This piece joins a toy quadcopter's propeller to its shaft. The shaft joint is made once; the propeller must come off with a small screwdriver. Datum: top face of the upper shaft bearing, z up.

- Shaft: 2 mm, knurled to 2.06 mm, its end at z 4.
- Bearing: bronze bush, 4 mm across with a 2 mm bore. The rotor's weight rests on it when stopped.
- Propeller hub: hexagonal socket, 4.1 mm across flats at its mouth at z 7.5, narrowing to 4.00 mm at its ceiling at z 13.
- Propeller screw: M1.6, reaches 3.2 mm below that ceiling.
- Torque 5 mN·m, lift 0.47 N, 6,000 rpm; blades strike walls now and then.
- 400,000 a year.

A thread that is used at every propeller change should be metal, and brass C260 heads well, can be tapped and runs against bronze. The blank is cold headed from wire, with hexagon and shaft bore formed in the die. Drilling and tapping follow.

It is 13 mm long, from the bearing to the hub's ceiling. The upper part is a hexagon, 4.0 mm across flats, that drives the hub over about 5 mm, so the screw only has to hold the propeller down. The socket's draft takes up the play toward the ceiling, so 4.0 mm is the hexagon's upper limit. Below z 7 it is round, 3.8 mm across.

The shaft's bore is 2.00 mm and 4 mm deep. With the 2.06 mm knurl that gives 0.06 mm of interference in a 0.9 mm wall. The floor of the bore stops the shaft, so the press needs no gauge.

The M1.6 thread is 4 mm deep for a screw that enters 3.2 mm. Its core hole runs through to the shaft's bore.

The part in OpenSCAD (millimetres):

```openscad
// Coupler. Brass; its hexagon drives the propeller and its M1.6 thread takes the propeller's screw.

$fn = 96;
eps = 0.01;

SHAFT_D = 2;
COUPLER_AF = 4;
COUPLER_L = 13;
COUPLER_ROUND = 7;
COUPLER_THREAD = 4;
SHAFT_GRIP = 4;  // the shaft is pressed home on the floor of the coupler's bore
BORE_CHAMFER = 0.2;
PROP_SCREW_D = 1.6;
PROP_SCREW_PITCH = 0.35;

// A solid of revolution from corners in the XZ plane.
module turned(profile) {
    rotate_extrude() polygon(profile);
}

r = COUPLER_AF / 2 - 0.1;
bore = SHAFT_D / 2;
thread = PROP_SCREW_D / 2;
core = (PROP_SCREW_D - PROP_SCREW_PITCH) / 2;

module coupler() {
    difference() {
        intersection() {
            linear_extrude(COUPLER_L)
                circle(r = COUPLER_AF / 2 / cos(30), $fn = 6);
            turned([
                [0, 0], [r - 0.2, 0], [r, 0.2], [r, COUPLER_ROUND],
                [r + 0.5, COUPLER_ROUND + 0.5], [r + 0.5, COUPLER_L - 0.5],
                [r, COUPLER_L], [0, COUPLER_L]
            ]);
        }
        turned([
            [0, -eps], [bore + BORE_CHAMFER, -eps], [bore + BORE_CHAMFER, 0],
            [bore, BORE_CHAMFER], [bore, SHAFT_GRIP], [core, SHAFT_GRIP],
            [core, COUPLER_L - COUPLER_THREAD], [thread, COUPLER_L - COUPLER_THREAD],
            [thread, COUPLER_L - 0.1], [thread + 0.1, COUPLER_L],
            [thread + 0.1, COUPLER_L + eps], [0, COUPLER_L + eps]
        ]);
    }
}

coupler();
```
